Design the plate that carries all control gear inside a machine cabinet. Sixty a year.

It is screwed with M6 to two upright posts, 630 mm between centres, at points 220 mm above and below its middle. It goes in ready wired, edgewise through a door opening 415 mm wide and 528 mm high. Just inside, a cross tube under the deck hangs 15 mm below the top of the opening.

It takes two 380 mm top-hat rails with three M4 screws each, 180 mm apart, for units up to 100 mm high. Ten units have screw ears above and below, one M4 each, with a pitch of the unit's height plus 12 mm (width x height):
- motor supply 115 x 215
- logic supply 98 x 130
- two driver supplies 70 x 140
- four motor drives 34 x 118, which need air between them
- two valves, 50 x 80 and 60 x 80

The gear weighs 6 kg. Everything is fitted from the front, and the plate must be a reliable earth for it.

Height is settled by the door: the cross tube behind it leaves 513 mm of the 528 mm opening free, and 480 mm passes with 33 to spare. The width of 660 mm leaves 15 mm outside the posts' screws.

The plate is 4 mm galvanised steel, cut to outline and left unpainted, so that the units' feet touch metal. One M6 thread takes an earth stud. At 4 mm thick, an M4 thread has more than five turns, so 26 tapped holes hold rails and units without nuts behind; 20 serve the ears and 6 the rails. The posts' screws pass through four 6.6 mm holes.

One rail runs along the top and one near the bottom, both centred 110 mm left of the middle. The motor drives stand in a row between them at 60 mm pitch, which leaves 26 mm of air between neighbours. The motor supply stands to their left and the driver supplies to their right. The valves sit at the lower right, below the supplies. Corners are rounded to 5 mm for the hands that feed the plate in.

CAD program (CadQuery, mm):

```python
"""Backplate."""

import cadquery as cq

BACKPLATE = (660, 480)
BACK_T = 4
EARTH_AT = (-100, -140)
POST_X = 315
POST_HOLES = (-220, 220)
GEAR = {"Breaker": ((36, 80, 70), [(-270, 190)]), "Contactor": ((45, 80, 80), [(-205, 190)]), "Safety relay": ((24, 100, 110), [(-145, 190)]),
        "Controller": ((150, 90, 85), [(-20, 190)]), "Logic supply": ((98, 130, 38), [(140, 155)]), "Driver supply": ((70, 140, 50), [(190, -10), (275, -10)]),
        "Motor drive": ((34, 118, 76), [(x, 10) for x in (-130, -70, -10, 50)]), "Motor supply": ((115, 215, 50), [(-250, -10)]),
        "Terminal block": ((140, 50, 40), [(-200, -200)]), "Dump valve": ((50, 80, 70), [(130, -175)]), "Clamp valve": ((60, 80, 50), [(220, -175)])}
DIN_AT = [(-110, 190), (-110, -200)]
DIN_HOLES = [(-180, 0), (0, 0), (180, 0)]
ON_RAIL = ("Breaker", "Contactor", "Safety relay", "Controller", "Terminal block")
CLEARANCE = {3: 3.4, 4: 4.5, 5: 5.5, 6: 6.6, 8: 9}


def about(size):
    return -size / 2, size / 2


BACKPLATE_HOLES = [(x, y) for x in (-POST_X, POST_X) for y in POST_HOLES]


def ears(size):
    return [(0, y) for y in about(size[1] + 12)]


EAR_SCREWS = [(x + u, y + v) for name, (size, places) in GEAR.items() if name not in ON_RAIL for x, y in places for u, v in ears(size)]
DIN_SCREWS = [(x + u, y + v) for x, y in DIN_AT for u, v in DIN_HOLES]

plate = (
    cq.Workplane("XY")
    .box(*BACKPLATE, BACK_T, centered=(True, True, False))
    .edges("|Z")
    .fillet(5)
    .faces(">Z")
    .workplane(origin=(0, 0, BACK_T))
    .pushPoints(BACKPLATE_HOLES)
    .hole(CLEARANCE[6])
    .faces(">Z")
    .workplane(origin=(0, 0, BACK_T))
    .pushPoints(EAR_SCREWS + DIN_SCREWS)
    .hole(4)
    .faces(">Z")
    .workplane(origin=(0, 0, BACK_T))
    .pushPoints([EARTH_AT])
    .hole(6)
)

result = plate
```
